This is one half of a motor mount on a drone's arm; a second half closes it from the other side. 480 halves a year.

Take the crossing of arm axis and motor axis as zero, with x outward along the arm.

- Arm: tube 12 mm outside, 1 mm wall, with 2.2 mm holes above and below at zero.
- Screws: four M3 x 18 on a 16 mm circle, two of them on the arm's line. They come from below through both halves and a 1 mm plate, and must enter the motor by 3 mm. Their heads are 3 mm high, and the ground is 10 mm below the axis.
- The plate has a 9 mm central hole. The motor's underside has a 9 mm recess, 1.6 mm deep, with a turning screw head of 5.6 mm in it.
- Two struts, 6 mm outside, point at the side screws (y ±8) from 45 degrees inboard. They end 3 mm from the screw axes, with 2.2 mm upright cross holes 4 mm from the end. They are glued into the lower half only; the upper half stays dry, so that the arm can come out.

The motor lifts 14 N and twists with 0.2 N m; a strut may pull 200 N.

Angled sockets, pegs and a cradle in one small piece suit printing, so it is PA12. The screws fix the height: 18 less 3 in the motor and 1 for the plate leaves 14, or 7 mm a half. The heads then just reach the ground.

Each half stops 0.1 mm short of the axis. The side screws close this gap and bear on solid lobes, while the two on the arm's line draw the cradle onto the tube. A slit opens the side holes to the cradle, since only 0.3 mm of skin would remain.

- A 2 mm peg in the cradle enters the tube and holds the place until the screws are in.
- A ring, 8.7 mm outside and 1.8 high, centres plate and motor. Its 6.6 mm bore clears the turning screw head.
- The strut sockets are 6.2 mm in bore, for a 0.1 mm bond line, each with its own peg. They swell toward the side screws.

Turned over, the same piece makes the upper half.

CAD program (CadQuery, mm):

```python
"""Inner motor clamp."""

import math
import cadquery as cq

MOTOR_U = {"inner": 223, "outer": 400}
M3_PRINTED = 3.4
LEAD_IN = 0.3
PEG_D = 2
PEG_H = 1.5
ARM_D = 12
BRACE_D, BRACE_L = 6, 298
BRACE_END_PLAY = 0.5
BRACE_HOLE_IN = 4
BOND_LINE = 0.1
MOTOR_PCD = 16  # the "16 x 16" motor base: four M3 on a 16 mm circle
MOTOR_CLAMP_H, CLAMP_LOBE_R, CLAMP_HOLLOW_R = 7, 4, 5
MOTOR_CLAMP_GAP = 0.2  # closes under the side screws, which then bear on solid lobes; the other two draw the cradles onto the tube
CUP_L = 10  # bulbous sockets for the braces, which point at the side screws
CUP_ROWS = [(0, 3.8, 6.7), (3.5, 4.4, 6.1), (7, 4.5, 5.3), (CUP_L, 4, 4.1)]  # from the screw, half width, half height
HOLE_SLIT_W, HOLE_SLIT_H = 2.2, 2.5  # the side holes open to the cradle, which leaves no skin between them
MOTOR_PLATE_HOLE_D = 9
PILOT_D, PILOT_BORE, PILOT_H = MOTOR_PLATE_HOLE_D - 0.3, 6.6, 1.8  # centres the motor plate and the bore of the motor's base
CUP_FLOOR = (MOTOR_U["inner"] - MOTOR_PCD / 2) * math.sqrt(0.5) - BRACE_L / 2 - BRACE_END_PLAY


def on_arm(angle, u, v=0):
    """x and y of a place on the arm at that angle."""
    c, s = math.cos(math.radians(angle)), math.sin(math.radians(angle))
    return u * c - v * s, u * s + v * c


MOTOR_HOLES = [on_arm(a, MOTOR_PCD / 2) for a in (0, 90, 180, 270)]


def motor_outline(lobe_r):
    """An outline that runs anticlockwise round the motor's screws, each lobe blended into the next by a hollow."""
    lobe_u = MOTOR_PCD / 2
    half_gap = lobe_u * math.sqrt(0.5)
    hollow_u = half_gap + math.sqrt((CLAMP_HOLLOW_R + lobe_r) ** 2 - half_gap**2)
    x, y = on_arm(45, hollow_u)
    share = lobe_r / (lobe_r + CLAMP_HOLLOW_R)
    u, v = lobe_u + (x - lobe_u) * share, y * share  # where lobe and hollow meet
    outline = cq.Workplane("XY").moveTo(*on_arm(0, u, -v))
    for a in (0, 90, 180, 270):
        outline = (
            outline
            .threePointArc(on_arm(a, lobe_u + lobe_r), on_arm(a, u, v))
            .threePointArc(on_arm(a + 45, hollow_u - CLAMP_HOLLOW_R), on_arm(a + 90, u, -v))
        )
    return outline.close()


def peg(d, height):
    """Along z, chamfered at its tip; its foot runs half a millimetre into what carries it."""
    return (
        cq.Workplane("XY", origin=(0, 0, -0.5))
        .circle(d / 2)
        .extrude(height + 0.5)
        .faces(">Z")
        .edges()
        .chamfer(LEAD_IN)
    )


sockets = (-1, 1)

brace_ways = [
    cq.Plane(origin=(0, side * MOTOR_PCD / 2, 0), xDir=(side, 1, 0), normal=(-1, side, 0)) for side in sockets
]
cup_r = BRACE_D / 2 + BOND_LINE
cup = cq.Solid.makeLoft(
    [
        cq.Wire.makeEllipse(half_width, half_height, cq.Vector(0, 0, along), cq.Vector(0, 0, 1), cq.Vector(1, 0, 0))
        for along, half_width, half_height in CUP_ROWS
    ]
)

clamp = motor_outline(CLAMP_LOBE_R).extrude(-MOTOR_CLAMP_H)
for way in brace_ways:
    bore = cq.Workplane(way).workplane(offset=CUP_FLOOR).circle(cup_r).extrude(CUP_L)
    peg_at = way.toWorldCoords((0, 0, CUP_FLOOR + BRACE_END_PLAY + BRACE_HOLE_IN)) - cq.Vector(0, 0, cup_r)
    clamp = (
        clamp
        .union(cq.Workplane(obj=cup.moved(way.location)))
        .cut(bore)
        .union(peg(PEG_D, PEG_H).translate(peg_at))
    )

above = cq.Workplane("XY", origin=(0, 0, -MOTOR_CLAMP_GAP / 2)).rect(4 * MOTOR_PCD, 4 * MOTOR_PCD).extrude(MOTOR_PCD)
arm = cq.Workplane("YZ").circle(ARM_D / 2).extrude(2 * MOTOR_PCD, both=True)
pilot = (
    peg(PILOT_D, PILOT_H)
    .cut(cq.Workplane("XY").circle(PILOT_BORE / 2).extrude(PILOT_H))
    .mirror("XY")
    .translate((0, 0, -MOTOR_CLAMP_H))
)
screws = cq.Workplane("XY").pushPoints(MOTOR_HOLES).circle(M3_PRINTED / 2).extrude(2 * MOTOR_CLAMP_H, both=True)
clamp = (
    clamp
    .cut(above)
    .cut(arm)
    .union(pilot)
    .cut(screws)
    .cut(cq.Workplane("XY").box(HOLE_SLIT_W, MOTOR_PCD, 2 * HOLE_SLIT_H))
    .union(peg(PEG_D, PEG_H).translate((0, 0, -ARM_D / 2)))
)

result = clamp
```
